This is the top chord of a side girder in a pallet carrier, between two steel webs 118 mm apart. Measure from the girder's mid-length and centre line, heights from the floor. Its upper face lies at 285 mm, then rises at 45° at both ends to reach 505 mm at y = ±2,090. It carries up to 160 kN of compression.

Two load stops sit on it, each with four M16 bolts that screw into a threaded strip below: x = -33 and +23, y = ±629 and ±745. M6 screws hold sensor bars at x = 43, y = -1,518, -1,018, -194, 306, 920 and 1,420, and a chain guard at x = ±30, y = -574. We need 20 a year.

The chord has to turn upward at both ends without losing its force at a joint, so I make it from one strip of 12 mm S355, laser cut with its M16 holes, drilled for the M6 threads and bent twice. The inside radius is 36 mm, three times the thickness, which a press brake makes without cracking the plate.

At 118 mm wide it fills the gap between the webs and is welded to both. The full section sees 160 kN / 1,416 mm² = 113 MPa. Where two bolt holes lie side by side, 83 mm of width is left, and the stress is at most 161 MPa.

The M16 holes are 17.5 mm clearance, since the thread is in the strip below. The M6 holes are drilled 5 mm, which is too small to laser cleanly at this thickness, and tapped directly: 12 mm of plate gives two diameters of thread, so no nuts are needed inside a closed girder.

The model, in build123d:

```python
"""Sill flange."""

from functools import cache
from math import atan2, cos, pi, sin
from build123d import *

DOWN = (0, 0, -1)
SIDES = (1, -1)
CLEAR = {3: 3.4, 4: 4.5, 5: 5.5, 6: 6.6, 8: 9, 10: 11, 12: 13.5, 16: 17.5}
HALF_W = 1320
GIRDER_W, WEB_T, FLANGE_T, FLANGE_R = 130, 6, 12, 36  # width and walls
SILL_Z = 285
BAY_Z = 505
WALL_Y = 2090
SILL_Y = WALL_Y - (BAY_Z - SILL_Z)
FLANGE_W = GIRDER_W - 2 * WEB_T
GIRDER_X = HALF_W - GIRDER_W / 2
POCKET_Y = 687
GUARD_FEET = [(x, -574, SILL_Z) for x in (1225, 1285)]
DOCK_YS, DOCK_L, DOCK_X = (-1268, 56, 1170), 480, 1298
STOP_BOLTS = [(x, s * 58, 0) for x in (1222, 1278) for s in SIDES]


def shifted(points, x=0, y=0, z=0):
    return [(p[0] + x, p[1] + y, p[2] + z) for p in points]


def facing(point, way):
    return Location(Plane(origin=point, z_dir=way))


def contour(plane, *corners):
    """A polygon; a third number rounds that corner."""
    if sum(a[0] * b[1] - a[1] * b[0] for a, b in zip(corners, corners[1:] + corners[:1])) < 0:
        corners = corners[::-1]
    with BuildSketch(plane) as sketch:
        Polygon(*[c[:2] for c in corners], align=None)
        for u, v, radius in (c for c in corners if len(c) > 2):
            fillet(sketch.vertices().sort_by_distance((u, v, 0))[0], radius)
    return sketch.sketch


def folded(plane, path, t, r):
    """The section of a sheet that lies to the left of path, with bends of inner radius r."""
    ways = [atan2(b[1] - a[1], b[0] - a[0]) for a, b in zip(path, path[1:])]
    near, far = [], []
    for (u, v), before, after in zip(path, ways[:1] + ways, ways + ways[-1:]):
        turn = (after - before + pi) % (2 * pi) - pi
        reach, way = t / cos(turn / 2), before + turn / 2
        near.append((u, v, r + t * (turn > 0)) if turn else (u, v))
        far.append((u - reach * sin(way), v + reach * cos(way), *([r + t * (turn < 0)] if turn else [])))
    return contour(plane, *near, *far[::-1])


def stud(points, way, d, length, mode=Mode.ADD):
    with Locations(*[facing(p, way) for p in points]):
        Cylinder(d / 2, length, align=(Align.CENTER, Align.CENTER, Align.MIN), mode=mode)


def holes(points, way, d, depth):
    stud(points, way, d, depth, Mode.SUBTRACT)


def dock_screws(y):
    return [(DOCK_X, y + s * (DOCK_L / 2 + 10), SILL_Z) for s in SIDES]


@cache
def make_sill_flange():
    with BuildPart() as flange:
        extrude(folded(Plane.YZ, [(WALL_Y, BAY_Z), (SILL_Y, SILL_Z), (-SILL_Y, SILL_Z), (-WALL_Y, BAY_Z)], FLANGE_T, FLANGE_R), FLANGE_W / 2, both=True)
        for s in SIDES:
            holes(shifted(STOP_BOLTS, -GIRDER_X, s * POCKET_Y, SILL_Z), DOWN, CLEAR[16], FLANGE_T)
        for y in DOCK_YS:
            holes(shifted(dock_screws(y), -GIRDER_X), DOWN, 6, FLANGE_T)
        holes(shifted(GUARD_FEET, -GIRDER_X), DOWN, 6, FLANGE_T)
    return flange.part


result = make_sill_flange()
```
